In a skateboard truck, a rubber cushion 22.5 mm across with 1.5 mm rounded edges is squeezed along a 9.525 mm bolt with a few hundred newtons. This piece closes the cushion's end: it spreads the force of a hexagon 14.3 mm across flats, either the bolt's head, which has a fillet under it, or a nut, and keeps the rubber from bulging over it. With the face that the rubber rests on as datum, an aluminium ring 29.5 across has its near face 6.95 mm away; it rocks toward the piece as the truck steers, and should meet it only at the end of travel. Outdoor use, 80,000 a year.

A shallow drawn cup does both jobs in one pressing. It is blanked from 1.5 mm DC01 strip, drawn, trimmed, pierced and zinc plated against damp.

The inside is 22.8 across, so the cushion drops in with 0.3 to spare, and the floor's corner has the cushion's own 1.5 radius. The wall is the same 1.5 all round, as drawing wants it, which gives a 3 mm radius outside.

The rim stands 3.5 above the floor. That holds the end of the rubber, yet leaves 3.45 mm to the ring at rest, so the truck can swing before metal meets metal. The hole is 10.5, about 1 mm over the bolt, to clear the fillet under its head and let the cup lie flat.

CAD program (CadQuery, mm):

```python
"""Cushion cup."""

import cadquery as cq

CAP_T, CAP_BORE, CAP_DEPTH, CAP_R = 1.5, 22.8, 3.5, 1.5
CAP_HOLE = 10.5  # clears the fillet under the kingpin's head


def cup_form(bore, depth, radius, offset=0):
    """The room inside a cup whose floor is on z = 0, grown by the offset at its wall and floor."""
    return (
        cq.Workplane("XY", origin=(0, 0, -offset))
        .circle(bore / 2 + offset)
        .extrude(depth + offset)
        .faces("<Z")
        .edges()
        .fillet(radius + offset)
    )


result = (
    cup_form(CAP_BORE, CAP_DEPTH, CAP_R, CAP_T)
    .cut(cup_form(CAP_BORE, CAP_DEPTH, CAP_R))
    .cut(cq.Workplane("XY", origin=(0, 0, -CAP_T)).circle(CAP_HOLE / 2).extrude(CAP_T + CAP_DEPTH))
)
```
